A webcam's head tilts on a small motor with no gearing, so it must balance on its axis. The camera and glass make it front-heavy by about 20 g mm, and the finished head may be out by no more than 12 g mm.

- Mounting: the inner face of a 0.8 mm plate, 11.2 mm behind the tilt axis. An M1.6 screw, 3.5 mm long, comes through the plate from behind.
- Room: the plate is 12 mm wide. Two screws, with heads 2.5 mm across, sit 8.6 mm above and below the mounting screw and are driven from behind past the weight.
- Depth: 12 mm in front of the plate; the camera's lead runs clear of it, to one side.
- Every gram loads the motor's bearings, so keep it light.
- Indoor use, no corrosion; 200,000 a year.

Balance is mass times distance, so a flat, dense disc close against the plate does the job with the least mass. Sintered stainless steel is dense, needs no plating and is pressed to shape; only the thread is cut afterwards.

The disc is 10 mm across and 4.2 mm thick. Its 321 mm³ weigh about 2.2 g at 6.9 g/cm³. The centre lies 11.2 - 2.1 = 9.1 mm behind the axis, which gives 20 g mm. Aluminium would need about two and a half times the volume, and the extra thickness would bring its centre nearer the axis.

A 10 mm disc stays within the plate's 12 mm width and leaves more than 2 mm to the heads of the two neighbouring screws, so a driver passes. The M1.6 thread runs right through, and the screw engages 2.7 mm of it. Both faces are flat and alike, so it can't be fitted the wrong way round.

CAD program (build123d, mm):

```python
"""Counterweight. Brings the head's centre of mass onto the tilt axis"""

import math
from build123d import *

ADD = Mode.ADD
THREAD_D = 1.6
WEIGHT_D = 10
WEIGHT_H = 4.2


def polygon(points, plane=Plane.XY):
    """A face through (u, v) or (u, v, corner radius)."""
    face = Face(Wire.make_polygon([p[:2] for p in points]))
    for p in points:
        if len(p) == 3:
            face = face.fillet_2d(p[2], [min(face.vertices(), key=lambda v: math.dist((v.X, v.Y), p[:2]))])
    return plane * face


def turned(points, mode=ADD):
    """A profile (radius, z), revolved about z."""
    revolve(polygon(points, Plane.XZ), Axis.Z, mode=mode)


def sleeve(d, bore, z0, z1, edge=0.0):
    """The profile of a ring; its edges are square unless edge gives a chamfer."""
    r0, r1 = bore / 2, d / 2
    if not edge:
        return [(r0, z0), (r1, z0), (r1, z1), (r0, z1)]
    return [(r0 + edge, z0), (r1 - edge, z0), (r1, z0 + edge), (r1, z1 - edge), (r1 - edge, z1), (r0 + edge, z1), (r0, z1 - edge), (r0, z0 + edge)]


bore = THREAD_D

with BuildPart() as weight:
    turned(sleeve(WEIGHT_D, bore, 0, WEIGHT_H))

result = weight.part
```
